This cover closes the front of a 50 mm air cylinder at 1.0 MPa and guides its 20 mm piston rod through a bought bush, 23 mm outside and 10 long, and a 20 x 26 x 3.6 mm U-ring seal. Taking the face that rests on its retaining ring as zero, it sits in a 52 mm bore, where the chamfer on its flange's rear edge meets the stop, a 45° cone that narrows the bore to 51.4 mm at 5.3 mm behind, and its front end passes through the ring, which leaves 41 mm free, into a block with a 34 mm bore whose floor is 8.4 mm ahead; 1.5 mm O-rings seal both bores. A bumper, 45 mm across with a 28 mm bore and a foot 1.4 mm thick, must stay on its rear, seated 7.3 mm behind zero, and pass on up to 9.6 kN, while the piston comes as near as 10 mm behind zero; 1,200 are needed a year.

Everything here is round and shares the rod's axis, so it is turned from 6061-T6 bar and anodised. Flange, bush seat and seal groove come from one chucking, which keeps seal and bush in line.

The flange is 5.3 mm thick and carries the larger O-ring. A 45 mm shoulder, 2 mm long, backs the bumper over its full width and leaves room for air around it. The hub behind it has a 27.8 mm neck and a 29.2 mm lip, so the 28 mm bumper snaps over and stays. The hub ends 9.8 mm behind zero, 0.2 mm short of the piston at its nearest.

The nose is 6.4 mm long and stops 2 mm short of the block's floor, so it never takes the blow there. It holds the U-ring in a 26 mm groove and the smaller O-ring outside. The bush goes behind the seal, which keeps its grease in.

The model, in build123d:

```python
"""Rod cover. Origin: the face that bears on the retaining ring."""

from build123d import *

ROD_D = 20
SLIP_FIT = 0.05
EDGE, LEAD = 0.3, 0.5  # broken edge, which at the flange's rear is also the seat on the stop's cone; lead-in chamfer
SEAT_D = 52
FRONT_SEAT = 10.5
COVER_LAND = 3
COVER_RING = dict(groove=55, width=2.2, thick=2, beam=4.7, lug=6.7, eye=2.5)  # JIS B 2804, size 52
COVER_X = COVER_LAND + COVER_RING["width"]
GLAND_W = 2
GLAND_DEEP = 1.15
BUMPER_D = 45
HUB_NECK_D, HUB_NECK_L, HUB_LIP_D, HUB_L, HUB_LEAD = 27.8, 1.6, 29.2, 2.5, 0.7
NOSE_D, NOSE_L, NOSE_GLAND_Z = 34, 6.4, -4.9
FLANGE_T, FLANGE_GLAND_Z = FRONT_SEAT - COVER_X, 2
SHOULDER_D, SHOULDER_L = BUMPER_D, 2  # it backs the bumper, and air passes round it
ROD_CLEAR_D = 20.5
SEAL_D = 26
SEAL_GROOVE_W = 4
INNER_SEAL_Z = -5.2
BUSH_D = 23
BUSH_L = 10
COVER_END = FLANGE_T + SHOULDER_L + HUB_L


class Groove(BasePartObject):
    """A ring between two diameters, cut from z over a width."""

    def __init__(self, inner, outer, z, width):
        corners = [(inner / 2, 0, z), (outer / 2, 0, z), (outer / 2, 0, z + width), (inner / 2, 0, z + width)]
        super().__init__(Solid.revolve(Face(Wire.make_polygon(corners)), 360, Axis.Z), mode=Mode.SUBTRACT)


def half_section(corners, plane=Plane.XZ):
    """A sketch to revolve, from corners (diameter, station)."""
    with BuildSketch(plane) as section:
        with BuildLine():
            Polyline([(d / 2, z) for d, z in corners], close=True)
        make_face()
    return section.sketch


nose, flange, foot = NOSE_D - SLIP_FIT, SEAT_D - SLIP_FIT, FLANGE_T + SHOULDER_L
with BuildPart() as cover:
    revolve(half_section([
        (ROD_CLEAR_D + 2 * EDGE, -NOSE_L), (nose - 2 * LEAD, -NOSE_L), (nose, LEAD - NOSE_L), (nose, 0),
        (flange - 2 * EDGE, 0), (flange, EDGE), (flange, FLANGE_T - EDGE), (flange - 2 * EDGE, FLANGE_T),
        (SHOULDER_D, FLANGE_T), (SHOULDER_D, foot), (HUB_LIP_D, foot), (HUB_LIP_D, COVER_END - HUB_LEAD), (HUB_LIP_D - 2 * HUB_LEAD, COVER_END),
        (BUSH_D + 2 * LEAD, COVER_END), (BUSH_D, COVER_END - LEAD), (BUSH_D, COVER_END - BUSH_L),
        (ROD_CLEAR_D, COVER_END - BUSH_L), (ROD_CLEAR_D, EDGE - NOSE_L)]))
    Groove(NOSE_D - 2 * GLAND_DEEP, SEAT_D, NOSE_GLAND_Z, GLAND_W)
    Groove(SEAT_D - 2 * GLAND_DEEP, SEAT_D, FLANGE_GLAND_Z, GLAND_W)
    Groove(HUB_NECK_D, BUMPER_D, foot, HUB_NECK_L)
    Groove(ROD_D, SEAL_D, INNER_SEAL_Z, SEAL_GROOVE_W)

result = cover.part
```
